We need 400 a year of the rear side wall of a welded steel bracket, which carries the overhanging beam of a take-out robot. Measured from the bracket's datum and its seating face, the wall joins a foot plate 20 mm thick from x = -155 to 125 mm and a top plate whose underside is at z = 220 mm from x = -800 to 178 mm; it shares 1.5 kN·m of bending at x = -155 mm with an equal wall on the other side. It also holds three cable clips with M5 screws at x = -595, -305 and 60 mm, z = 193 mm, and an air regulator with two M5 screws at x = -220 and -180 mm, z = 150 mm, all fitted from outside after welding.

The bending grows toward the foot, so the wall does too. It is 38 mm high at the nose and 138 mm where the foot begins. In 8 mm mild steel the wall's half of the moment gives 750,000 / (8 × 138² / 6) = 30 MPa there, even if the bracket's other plates carry nothing.

It is laser-cut in one piece, with 30 mm radii at the nose and at the inner corner above the foot. The lower edge stops 2 mm above the seating face, so that neither plate nor weld stands proud of it.

The clips and the regulator are fitted when the inside is closed, so their M5 holes are tapped in the wall; 8 mm gives 1.6 diameters of thread. A 54 × 14 mm slot lies near the nose.

The model, in CadQuery:

```python
"""Base rear."""

import cadquery as cq

PLATEN = cq.Vector(1760, 0, 410)  # top of the fixed platen, over the mould's centre
RISER = PLATEN + cq.Vector(35, 0, 0)  # under the middle of the riser
BEAM = cq.Vector(0, 0, 860)  # underside of the traverse beam, at its free end
RISER_PLATE = 25
SOLE_T = 30
CORE_H = 75
SPACER_H = 40
SPACER_Z = SOLE_T + CORE_H + RISER_PLATE
FOOT_Z = SPACER_Z + 2 * RISER_PLATE + SPACER_H
BASE = RISER + cq.Vector(0, 0, FOOT_Z)
BASE_H = BEAM.z - BASE.z
BASE_SIDE = 8
BASE_TOP = 10
FOOT_X = (-155, 125)
NOSE_X = -800
TAIL_X = 178
BASE_OUTLINE = [
    (FOOT_X[0], 2),
    (FOOT_X[1], 2),
    (TAIL_X, BASE_H - BASE_TOP),
    (NOSE_X, BASE_H - BASE_TOP),
    (NOSE_X, 182),
    (FOOT_X[0], 82),
]
REGULATOR_AT, REGULATOR_HOLES = (-200, 150), (-20, 20)
CLIP_HOLES = [(x, 193) for x in (-595, -305, 60)]

# The XZ workplane faces -Y, so negative depths run towards +Y
side = (
    cq.Workplane("XZ")
    .polyline(BASE_OUTLINE)
    .close()
    .extrude(-BASE_SIDE)
    .edges(cq.selectors.NearestToPointSelector((NOSE_X, BASE_SIDE / 2, 182)))
    .fillet(30)
    .edges(cq.selectors.NearestToPointSelector((FOOT_X[0], BASE_SIDE / 2, 82)))
    .fillet(30)
)

regulator_holes = [(REGULATOR_AT[0] + x, REGULATOR_AT[1]) for x in REGULATOR_HOLES]
side = side.cut(
    cq.Workplane("XZ")
    .pushPoints(CLIP_HOLES + regulator_holes)
    .circle(5 / 2)
    .extrude(-BASE_SIDE)
)
side = side.cut(
    cq.Workplane("XZ")
    .center(NOSE_X + 75, 200)
    .slot2D(40 + 14, 14)
    .extrude(-BASE_SIDE)
)

result = side
```
